A breaker's charging handle swings about a hexagonal steel shaft, 12 mm across flats. The hexagon cannot serve as a bearing, so we need a sleeve between the two.

Along the shaft, from the outer face of the ratchet beside the handle: the handle's steel arm, 4 mm thick with an 18 mm bore, starts at 0.3 mm, and a retaining clip 18.5 mm across sits in a groove at 6.4 mm. The sleeve must keep the arm from moving outward, yet never let it be clamped.

The handle swings 50 degrees, six strokes for each charge. With the motor charging, the arm stands still while the shaft makes a full turn for each operation. This goes on for 10,000 operations without fresh grease. Worst load: 200 N at 100 mm against a stop at 31 mm gives 645 N, plus the hand's 200: 845 N. Indoors; 4,000 a year.

Bronze CuSn12 runs well on the arm's steel when the first grease has grown old, so the sleeve is turned from it and its hexagon broached. The hexagon is 12.1 mm across flats: it slides onto the shaft and turns with it, and the arm swings on the round outside.

That journal is 17.88 mm in diameter, 0.12 mm less than the arm's bore. At the worst load it sees 845 / (17.88 x 4) = 12 MPa, little for this bronze at hand speed. Over the hexagon's corners nearly 2 mm of wall remains.

A flange 22 mm across and 2 mm thick laps the arm's bore by 2 mm all round and keeps the arm from moving outward. The journal under it is 4.2 mm long for an arm of 4 mm. Even with the sleeve pushed up against the ratchet, the arm stays free. The whole is 6.2 mm long, which leaves 0.2 mm between ratchet and clip.

CAD program (OpenSCAD, mm):

```openscad
// Journal sleeve. Turns with the hexagon shaft in the handle's arm.
// z = 0 is the flange's outer face, at the clip; z runs toward the ratchet.

$fn = 96;

JOURNAL_L = 6.2;
HEX = 12;
SLEEVE_D = 18;

eps = 0.01;

module journal() {
    difference() {
        union() {
            cylinder(r = 11, h = 2);
            cylinder(r = SLEEVE_D / 2 - 0.06, h = JOURNAL_L);
        }
        translate([0, 0, -eps])
            cylinder(r = (HEX / 2 + 0.05) / cos(30), h = JOURNAL_L + 2 * eps, $fn = 6);
    }
}

journal();
```
